This is the steel body of a sealed ball joint on a car's suspension link; 100,000 a year. Heights are from the ball's centre, positive towards the stud's thread.

- Ball: 18 mm, in a plastic seat 20 mm across. Above the centre the seat's outside is a sphere of 10 mm radius, up to +5 mm.
- Stud: goes in thread first from below. Its 15.7 mm collar must pass and the ball must not. Its 10 mm neck should come to rest at 25 degrees of tilt.
- Closing disc: 22 mm across, 1.2 mm thick, inner face at -9.2 mm. It must be held and sealed against 2 kN from inside.
- Rubber boot: needs a groove with a 21.6 mm floor, from +3.6 to +7 mm.
- Link rod: its 9.2 mm end meets the side at -2 mm, on a saddle cut for a 28 mm cylinder.

The ball pushes sideways with 2.5 kN. Expect salt and grit.

C10C steel suits both jobs here: it welds to the rod and is soft enough to roll over the disc. The blank is extruded backward and pierced, then turned from both ends, and painted after welding.

The 20 mm bore leaves a 4 mm wall in the 28 mm body. Above the centre the bore becomes a 10 mm radius shoulder that backs the seat. It ends in a 16.4 mm mouth, which clears the collar by about 0.3 mm a side and overlaps the ball by 0.8 mm a side.

From there the mouth opens as a cone at 25 degrees to the axis, so that the tilted neck lies along it instead of hitting an edge.

The disc rests on a step at -9.2 mm, and a 0.8 mm rim is rolled over it, overlapping its edge by 0.7 mm. A 23.4 mm nose keeps the boot in its groove. The wall behind that groove is about 1.4 mm at its thinnest.

The model, in CadQuery:

```python
"""Housing."""

import cadquery as cq
from math import cos, radians, sin, tan

NECK_D = 10
TILT = 25  # the neck meets the mouth's cone
CAP_D, CAP_T, CAP_Z, PLAY = 22, 1.2, -9.2, 0.2  # its inner face lies on the housing's step, where the rim clamps it
SEAT_D = 20
BORE_R = SEAT_D / 2
BODY_D, BODY_Z, BODY_TOP = 28, -6.9, 3.6
RIM_ROOT_D, RIM_D, RIM_HOLE_D, RIM_Z = 26, 23.6, 20.6, -11.2
GROOVE_D, GROOVE_TOP, NOSE_D, NOSE_TOP = 21.6, 7, 23.4, 8  # groove for the boot's large bead
EDGE = 0.3
RIM_ROOT_Z = BODY_Z - EDGE


def mouth_r(z):
    """Radius of the housing's coned mouth, against which the tilted neck lies."""
    return NECK_D / 2 / cos(radians(TILT)) + z * tan(radians(TILT))


housing = (
    cq.Workplane("XZ")
    .polyline([(0, RIM_Z), (RIM_D / 2, RIM_Z), (RIM_ROOT_D / 2, RIM_ROOT_Z), (BODY_D / 2, BODY_Z), (BODY_D / 2, BODY_TOP),
               (GROOVE_D / 2, BODY_TOP), (GROOVE_D / 2, GROOVE_TOP), (NOSE_D / 2, GROOVE_TOP), (NOSE_D / 2, NOSE_TOP),
               (0, NOSE_TOP)])
    .close()
    .revolve(360, (0, 0, 0), (0, 1, 0))
    .faces("<Z").edges().fillet(EDGE)
    .faces(">Z").edges().chamfer(EDGE)
)

# Rolled rim, the cap's pocket and step, lead-in, bore and shoulder
pocket_r = (CAP_D + PLAY) / 2
cavity = (
    cq.Workplane("XZ")
    .polyline([(0, RIM_Z), (RIM_HOLE_D / 2, RIM_Z), (RIM_HOLE_D / 2, CAP_Z - CAP_T), (pocket_r, CAP_Z - CAP_T),
               (pocket_r, CAP_Z), (BORE_R + EDGE, CAP_Z), (BORE_R, CAP_Z + 2 * EDGE), (BORE_R, 0)])
    .threePointArc((BORE_R * cos(radians(45)), BORE_R * sin(radians(45))), (0, BORE_R))
    .close()
    .revolve(360, (0, 0, 0), (0, 1, 0))
)
mouth = cq.Solid.makeCone(mouth_r(0), mouth_r(NOSE_TOP), NOSE_TOP)

result = housing.cut(cavity).cut(cq.Workplane(obj=mouth))
```
